Two sensors at the front of a serving robot watch for stairs, 157 mm above the floor. Each needs a holder that keeps its aim.

Datum: the middle of the sensor's face; y rearward, z up.
- The sensor looks forward and 10 degrees down. It must see the floor at least 700 mm ahead, even with 1 degree of error.
- Sensor: 42 x 15 x 16 mm, 10 g, two M3 threads in its face 36 mm apart; its two lenses cover 19 x 7 mm.
- Support: a steel plate above, underside at z = 11.5, with clearance holes for M3 screws from above at (±14, -17).
- The sensor looks through a notch in a plastic cover, 45 mm wide at its sill, z = -10.5, and about 2 mm wider at the top. The holder should close the notch.
- It goes in from the front.
- Quantity: 4,000 a year.

Aim is what matters, and one bend can set it. From 157 mm up, 10 degrees down meets the floor at 157 / tan 10° = 890 mm; one degree steeper still gives about 810 mm.

The bracket is 2 mm DC01, laser-cut, bent once and zinc-plated. A level flange lies under the plate, and the leg hangs from it at 100 degrees. The flange reaches 22 mm forward and has two M3 threads, four turns each, so the screws come from above and need no nuts.

The sensor sits behind the leg and looks through a slot of 22 x 8 mm, just larger than its lenses. The leg is 44 mm wide and ends 0.3 mm above the sill, so it also closes the notch, with 0.5 mm free on each side at the sill. The piece is symmetrical and serves left and right.

The model, in CadQuery:

```python
"""Drop sensor bracket. Hangs under the upper plate, and shuts its notch in the front skirt. Origin: the middle of the sensor's face."""

import math
import cadquery as cq

CLEAR = {3: 3.4, 3.5: 3.8, 4: 4.5, 5: 5.5, 6: 6.6, 8: 9}  # clearance holes by screw size
UPPER_Z = 169
SHEET_T = 2
SIDES = (-1, 1)
DROP_PITCH = 36
DROP_WINDOW = (22, 8)
DROP_AT = (190, -134, 157.5)
DROP_TILT = 10
DROP_BRACKET, DROP_SILL, DROP_SCREWS = (44, 22), 147, [(-14, -17), (14, -17)]  # width and reach of its flange; the notch's sill; its screws


def tan(degrees):
    return math.tan(math.radians(degrees))


def polar(r, degrees):
    return r * math.cos(math.radians(degrees)), r * math.sin(math.radians(degrees))


def leaning(origin, degrees):
    """A plane that faces forward and leans back."""
    c, s = polar(1, degrees)
    return cq.Plane(origin=origin, xDir=(1, 0, 0), normal=(0, -c, s))


DROP_SEAT = leaning((0, 0, 0), -DROP_TILT)

DROP_SENSOR_HOLES = [(side * DROP_PITCH / 2, 0) for side in SIDES]

w, reach = DROP_BRACKET
top = UPPER_Z - DROP_AT[2] - SHEET_T / 2
over, under = top + SHEET_T / 2, top - SHEET_T / 2
c, s = polar(SHEET_T, DROP_TILT)

# the bend's corners, and the leg's end on the middle of the sheet
outer = (-over * tan(DROP_TILT), over)
inner = (-SHEET_T / math.cos(math.radians(DROP_TILT)) - under * tan(DROP_TILT), under)
end_z = DROP_SILL - DROP_AT[2] + 0.5
end_y = -SHEET_T / 2 / math.cos(math.radians(DROP_TILT)) - end_z * tan(DROP_TILT)

# the bent sheet; the inner radius is one thickness
bracket = (
    cq.Workplane("YZ")
    .polyline([
        (-reach, under),
        (-reach, over),
        outer,
        (end_y + c / 2, end_z + s / 2),
        (end_y - c / 2, end_z - s / 2),
        inner,
    ])
    .close()
    .extrude(w / 2, both=True)
    .edges(cq.selectors.NearestToPointSelector((0, *outer)))
    .fillet(2 * SHEET_T)
    .edges(cq.selectors.NearestToPointSelector((0, *inner)))
    .fillet(SHEET_T)
)

# the sensor's window and screw holes
sensor = (
    cq.Workplane(DROP_SEAT)
    .slot2D(*DROP_WINDOW)
    .pushPoints(DROP_SENSOR_HOLES)
    .circle(CLEAR[3] / 2)
    .extrude(SHEET_T + 1, both=True)
)

# the flange's screw holes
screws = (
    cq.Workplane("XY", origin=(0, 0, top))
    .pushPoints(DROP_SCREWS)
    .circle(1.5)
    .extrude(SHEET_T, both=True)
)

result = bracket.cut(sensor).cut(screws)
```
